This is the outboard half of a 60 mm mecanum wheel for an indoor robot, with the axle as z and z = 0 at the joint. Nine rollers, 12 mm thick and 8.8 mm at the ends, sit at z = 0 on a 24 mm radius; the one on +x points 45° between +y and +z. They turn on sleeves 26.8 mm long, and their 2 mm pins end 16.25 mm from the middle and must stand unaided during assembly. The inboard half brings three keys, 6 mm wide and 7 mm long, at 36°, 180° and 324° between radii 15.5 and 17.3 mm, and five 2.2 mm tapping screws on a 13.8 mm radius from +x on, to z = 6.2 mm. A 28.4 mm hub cap sits outside on a 7 mm tube, held by a central 2.2 mm screw. One roller may carry 9.7 N; we need 60,000 a year.

Nine slanting pin seats would normally call for slides in the mould. I open each pocket along the axle instead, so a two-plate mould can form the half in ABS. The pocket is 0.1 mm narrower than the pin and grips it over 2.6 mm, which lets the pin stand while its roller is slid on.

Each lobe closes over one roller end, with 0.5 mm of room round the tread. Its tip reaches 29.1 mm from the axle, 0.9 mm inside the rolling circle, so the floor touches only rollers.

The ring is cored out from the joint side, and the floor is 1.8 mm thick. Three keyways, 0.2 mm wider than the keys, centre and clock the halves. The screws cut their thread in 1.7 mm pilot holes 6.8 mm deep, so their tips stay 0.6 mm off the bottom. Outside, a recess takes the cap, and a small collar centres its tube.

CAD program (CadQuery, mm):

```python
"""Right outer half."""

import math
import cadquery as cq

WHEEL_D = 60
ROLLERS, ROLLER_ANGLE = 9, 45
ROLLER_D, ROLLER_END_D, ROLLER_L = 12, 8.8, 26.4  # seen along the axle, the nine barrels make the wheel's circle
ROLLER_PITCH_R = (WHEEL_D - ROLLER_D) / 2
ROLLER_GAP = 0.5  # between tread and wheel half
CORE_L = 26.8
PIN_D = 2
PIN_SEAT, PIN_PRESS = 2.6, 0.1  # depth and interference of the outer half's pocket, which grips it
POCKET_LAND, POCKET_FLARE = 0.4, 12  # past the pin's middle a pocket's sides run straight, then open by this angle to lead it in
HEEL_FLAT, HEEL_BEVEL = 0.65, 45  # from this far outside the pin's middle a pocket's corner is bevelled, which leaves a wall to the lobe's tip
END_PLAY = 0.5  # the core between the lobes
LEAD_IN = 0.3
DRAFT, FIT_DRAFT = 1, 0.6
HALF_W = 15
LOBE_PITCH = 360 / ROLLERS
LOBE_FACE = (CORE_L + END_PLAY) / 2  # along the pin, from the roller's middle
PIN_FOOT = LOBE_FACE + PIN_SEAT  # likewise, its pressed end
CREST_R, RING_CURVE_R = 17.8, 9  # the ring curves away outward from its crest
DISH_R = 17.5
RIDGE_ANGLE, RIDGE_FROM_R, RIDGE_Z, RIDGE_CURVE_R, RIDGE_BLEND = 21.5, 21.5, 14.7, 3.6, 0.3  # the back of each lobe
LOBE_ROWS = [
    (2, 24.5, 11.0, 9.9),
    (5.5, 23.8, 11.8, 10.8),
    (9, 23.5, 12.2, 11.3),
    (12, 23.8, 12.1, 11.1),
    (13.8, 25.2, 11.4, 9.8),
    (15.2, 27.3, 10.3, 7.6),
    (17.3, 28.7, 9.9, 6.0),
    (20.5, 29.1, 9.8, 5.3),
    (25, 29.0, 9.8, 5.2),
    (30, 28.0, 9.0, 5.9),
    (34.5, 26.6, 9.1, 7.3),
    (38.5, 25.4, 10.0, 8.8),
]
HOLLOW_Z = 12.3  # the ring is cored out from below
HOLLOW = [(0, 1), (0.16, 1), (0.34, 0.93), (0.52, 0.72), (0.67, 0.4), (0.82, 0.12)]  # that hollow's section, in shares of its width and depth
DRUM_R, DRUM_BORE_R, WALL = 17.3, 15.5, 1.8
CAP_SEAT_R, CAP_SEAT_Z, LEDGE_Z, LEDGE_R, OUTER_FLOOR = 14.4, 13.2, 9, 13.8, 4.5
COLLAR_D, COLLAR_H, COLLAR_RIB = 9.5, 1.5, (2.4, 0.9)  # centres the cap's tube; one short rib stands out from it
SCREWS, SCREW_CIRCLE_R = 5, 13.8
BOSS_D, BOSS_Z, PILOT_D, PILOT_DEPTH = 4.6, 7.9, 1.7, 6.8  # a 2.2 tapping screw grips with 2 d of full thread
SCREW_CLEAR_D = 2.6
HUB_D = 10
SLIP = 0.2  # the slip fit between two mouldings
KEY_ANGLES, KEY_W, KEY_L = (36, 180, 324), 6, 7
CAP_TUBE_D = 7


def lean(height, angle=DRAFT):
    return height * math.tan(math.radians(angle))


def polar(radius, angle):
    return radius * math.cos(math.radians(angle)), radius * math.sin(math.radians(angle))


def turned(*points):
    """A solid of revolution about z from (radius, z) corners."""
    return cq.Workplane("XZ").polyline(points).close().revolve(360, (0, 0, 0), (0, 1, 0))


def roller_plane(offset=0):
    """Across the first roller, at an offset from its middle: x points away from the axle, z along the pin."""
    along, across = polar(1, ROLLER_ANGLE)
    return cq.Plane(origin=(ROLLER_PITCH_R, offset * across, offset * along), xDir=(1, 0, 0), normal=(0, across, along))


def lobe_rows():
    """The rows over one pitch, with three more between each two, on a smooth curve that runs on into the next lobe."""
    rows = [(angle + lap * LOBE_PITCH, *sizes) for lap in (-1, 0, 1) for angle, *sizes in LOBE_ROWS]
    for _ in range(2):
        rows = [row for four in zip(rows, rows[1:], rows[2:], rows[3:]) for row in (four[1], tuple((9 * (b + c) - a - d) / 16 for a, b, c, d in zip(*four)))]
    return [row for row in rows if 0 <= row[0] - LOBE_ROWS[0][0] <= LOBE_PITCH]


def face_height(r, angle):
    """The show face: the ring's curve, with each lobe's back blended in."""
    ring = HALF_W - max(r - CREST_R, 0) ** 2 / (2 * RING_CURVE_R)
    aside = r * math.radians((angle - RIDGE_ANGLE + LOBE_PITCH / 2) % LOBE_PITCH - LOBE_PITCH / 2)
    ridge = RIDGE_Z - (aside ** 2 + max(RIDGE_FROM_R - r, 0) ** 2) / (2 * RIDGE_CURVE_R)
    blend = RIDGE_BLEND * min((r - CREST_R) / (RIDGE_FROM_R - CREST_R), 1)
    return max(ring, ridge) + (blend * math.log1p(math.exp(-abs(ridge - ring) / blend)) if blend else 0)


def lobe_curves(angle, reach, mid, bottom):
    """Show face and underside in one radial section. They meet in a round nose, on the mould's parting line."""
    outward, run = cq.Vector(*polar(1, angle), 0), 0.8 + 0.8 * (mid - bottom)
    span = reach - run - CREST_R
    face = [(r, face_height(r, angle)) for r in (CREST_R + span * k / 6 for k in range(6))]
    under = [(CREST_R + span * out, bottom + (HOLLOW_Z - bottom) * rise) for out, rise in HOLLOW]
    for out, rise in (polar(1, turn) for turn in (88, 58, 28, 0)):
        r = reach - run + run * out
        face.append((r, mid + (face_height(r, angle) - mid) * rise))
        under.append((r, mid + (bottom - mid) * rise))
    curves = []
    for points, way in ((face, -1), (under, 1)):
        points = [cq.Vector(*polar(r, angle), z) for r, z in points]
        last = (points[-1] - points[-2]).Length
        ends = [outward * (points[1] - points[0]).Length, outward * lean(last, 3 * DRAFT) + cq.Vector(0, 0, way * last)]
        curves.append(cq.Edge.makeSpline(points, tangents=ends, parameters=list(range(len(points))), scale=False))
    return curves


def lobe_solid():
    """One ninth of the lobed ring."""
    sections = [lobe_curves(*row) for row in lobe_rows()]
    return cq.Solid.makeLoft([
        cq.Wire.assembleEdges([face, under, cq.Edge.makeLine(face.startPoint(), under.startPoint())])
        for face, under in sections
    ])


def keyhole(plane, radius, length, flare=0):
    """A round-topped opening, drafted toward the joint between the halves; a flare begins after a short land."""
    x, y = polar(radius, -3 * DRAFT)
    land = POCKET_LAND if flare else length
    side = [(x + lean(land - y, 3 * DRAFT), land)]
    if flare:
        side.append((side[-1][0] + lean(length - land, flare), length))
    return (
        cq.Workplane(plane)
        .moveTo(x, y)
        .threePointArc((0, -radius), (-x, y))
        .polyline([(-u, v) for u, v in side] + side[::-1], includeCurrent=True)
        .close()
    )


def pin_pocket():
    """The blind pocket for the pin's pressed end. It opens along the axle, so the floor's push falls on its sides."""
    plane = roller_plane(PIN_FOOT)
    pocket = (
        keyhole(plane, (PIN_D - PIN_PRESS) / 2, ROLLER_D / 2, POCKET_FLARE / 2)
        .extrude(LOBE_FACE - 1 - PIN_FOOT)
        .faces(cq.selectors.DirectionMinMaxSelector(plane.zDir))
        .edges()
        .chamfer(LEAD_IN - PIN_PRESS / 2)
    )
    heel = plane.toWorldCoords((0, PIN_D / 2 - LEAD_IN))
    for flat, angle in ((0, 90), (HEEL_FLAT, HEEL_BEVEL)):
        wall = cq.Plane(origin=heel + cq.Vector(flat, 0, 0), xDir=(*polar(1, angle + 90), 0), normal=(*polar(1, angle), lean(1)))
        pocket = pocket.cut(cq.Workplane(wall).rect(40, 40).extrude(20))
    return pocket


def roller_room():
    """Room for one roller and the end of its pin. The outer half's pocket pinches the pin."""
    sections = [
        keyhole(roller_plane(along), d / 2 + ROLLER_GAP, ROLLER_D / 2 + 1).val()
        for along, d in ((-LOBE_FACE, ROLLER_D), (ROLLER_L / 6, ROLLER_D), (LOBE_FACE, ROLLER_END_D + ROLLER_GAP))
    ]
    return cq.Workplane(obj=cq.Solid.makeLoft(sections, True)).union(pin_pocket())


def lobe_skin(lobe):
    """A lobe's faces without those toward its neighbours and the hub."""
    def at_end(face):
        center = face.Center()
        ends = [polar(1, LOBE_ROWS[0][0] + k * LOBE_PITCH) for k in (0, 1)]
        return any(abs(center.y * x - center.x * y) < 1e-3 for x, y in ends)

    def at_hub(face):
        return all(abs(math.hypot(v.X, v.Y) - CREST_R) < 0.01 for v in face.Vertices())

    return [face for face in lobe.faces().vals() if not at_end(face) and not at_hub(face)]


def round_the_wheel(shapes):
    return [shape.rotate(cq.Vector(0, 0, 0), cq.Vector(0, 0, 1), k * LOBE_PITCH) for k in range(ROLLERS) for shape in shapes]


def hub_disc(skin, z):
    """The flat face that closes the ring of lobes toward the axle, at height z."""
    rim = [e for face in skin for e in face.Edges() if all(abs(math.hypot(v.X, v.Y) - CREST_R) < 0.01 and abs(v.Z - z) < 0.01 for v in e.Vertices())]
    return cq.Face.makeFromWires(cq.Wire.assembleEdges(round_the_wheel(rim)))


def drum_keyway():
    """Takes the key with a slip fit, and narrows as it does."""
    half_w, floor, length = (KEY_W + SLIP) / 2, DRUM_BORE_R - SLIP / 2, KEY_L + LEAD_IN
    top_w = half_w - lean(length)
    section = turned((floor, 0), (floor + lean(length), length), (DRUM_R + 1, length), (DRUM_R + 1, 0))
    return (
        cq.Workplane("YZ")
        .polyline([(half_w, 0), (top_w, length), (-top_w, length), (-half_w, 0)])
        .close()
        .extrude(2 * DRUM_R)
        .intersect(section.rotate((0, 0, 0), (0, 0, 1), 180))
    )


def drum():
    solid = cq.Workplane(obj=cq.Solid.makeCone(DRUM_R, DRUM_R + lean(HOLLOW_Z), HOLLOW_Z))
    keyway = drum_keyway()
    for angle in KEY_ANGLES:
        solid = solid.cut(keyway.rotate((0, 0, 0), (0, 0, 1), angle))
    return solid


def wheel_ring():
    """Nine lobes on the drum, with room for the rollers and their pins."""
    lobe = cq.Workplane(obj=lobe_solid()).cut(roller_room())
    skin = lobe_skin(lobe)
    shell = cq.Shell.makeShell([*round_the_wheel(skin), hub_disc(skin, HALF_W), hub_disc(skin, HOLLOW_Z)])
    return cq.Workplane(obj=cq.Solid.makeSolid(shell)).union(drum())


def at_screws(solid):
    """A copy of the solid at each of the five screws."""
    return cq.Workplane("XY").polarArray(SCREW_CIRCLE_R, 0, 360, SCREWS).eachpoint(lambda loc: solid.moved(loc))


def web_room(floor, boss_d):
    """The room under a half's floor, between drum, hub and the five screw bosses."""
    height = floor - WALL
    ties = (  # ties each boss to the drum
        cq.Workplane("XY")
        .polarArray(SCREW_CIRCLE_R + boss_d / 4, 0, 360, SCREWS)
        .rect(boss_d / 2, boss_d - SLIP)
        .extrude(height, taper=-DRAFT)
    )
    return (
        cq.Workplane(obj=cq.Solid.makeCone(DRUM_BORE_R, DRUM_BORE_R - lean(height), height))
        .cut(cq.Workplane(obj=cq.Solid.makeCone(HUB_D / 2, HUB_D / 2 + lean(height), height)))
        .cut(at_screws(cq.Solid.makeCone(boss_d / 2, boss_d / 2 + lean(height), height)))
        .cut(ties)
    )


def pilot_holes():
    """The pilot holes of the five screws."""
    narrowing = lean(PILOT_DEPTH / 2, FIT_DRAFT)
    pilot = turned((0, 0), (PILOT_D / 2 + LEAD_IN, 0), (PILOT_D / 2 + narrowing, LEAD_IN), (PILOT_D / 2 - narrowing, PILOT_DEPTH), (0, PILOT_DEPTH))
    return at_screws(pilot.val())


def outer_recess():
    """The dish, the cap's seat and the centre hole."""
    tube_r = (CAP_TUBE_D + SLIP) / 2
    recess = turned(
        (0, 0), (SCREW_CLEAR_D / 2, 0), (SCREW_CLEAR_D / 2 + lean(OUTER_FLOOR), OUTER_FLOOR),
        (tube_r - lean(COLLAR_H), OUTER_FLOOR), (tube_r, OUTER_FLOOR + COLLAR_H), (COLLAR_D / 2, OUTER_FLOOR + COLLAR_H), (COLLAR_D / 2 + lean(COLLAR_H), OUTER_FLOOR),
        (LEDGE_R - lean(LEDGE_Z - OUTER_FLOOR), OUTER_FLOOR), (LEDGE_R, LEDGE_Z), (CAP_SEAT_R - lean(CAP_SEAT_Z - LEDGE_Z), LEDGE_Z), (CAP_SEAT_R, CAP_SEAT_Z),
        (DISH_R, HALF_W), (0, HALF_W),
    )
    boss_h = BOSS_Z - OUTER_FLOOR
    boss = cq.Solid.makeCone(BOSS_D / 2, BOSS_D / 2 - lean(boss_h, 3 * DRAFT), boss_h, cq.Vector(0, 0, OUTER_FLOOR))
    rib = (
        cq.Workplane("XY", origin=(0, 0, OUTER_FLOOR))
        .center(0, COLLAR_D / 2 + LEAD_IN)
        .slot2D(*COLLAR_RIB, 90)
        .extrude(COLLAR_H - LEAD_IN, taper=3 * DRAFT)
    )
    return recess.cut(at_screws(boss)).cut(rib)


def make_right_outer_half():
    return wheel_ring().cut(web_room(OUTER_FLOOR, BOSS_D)).cut(pilot_holes()).cut(outer_recess())


result = make_right_outer_half()
```
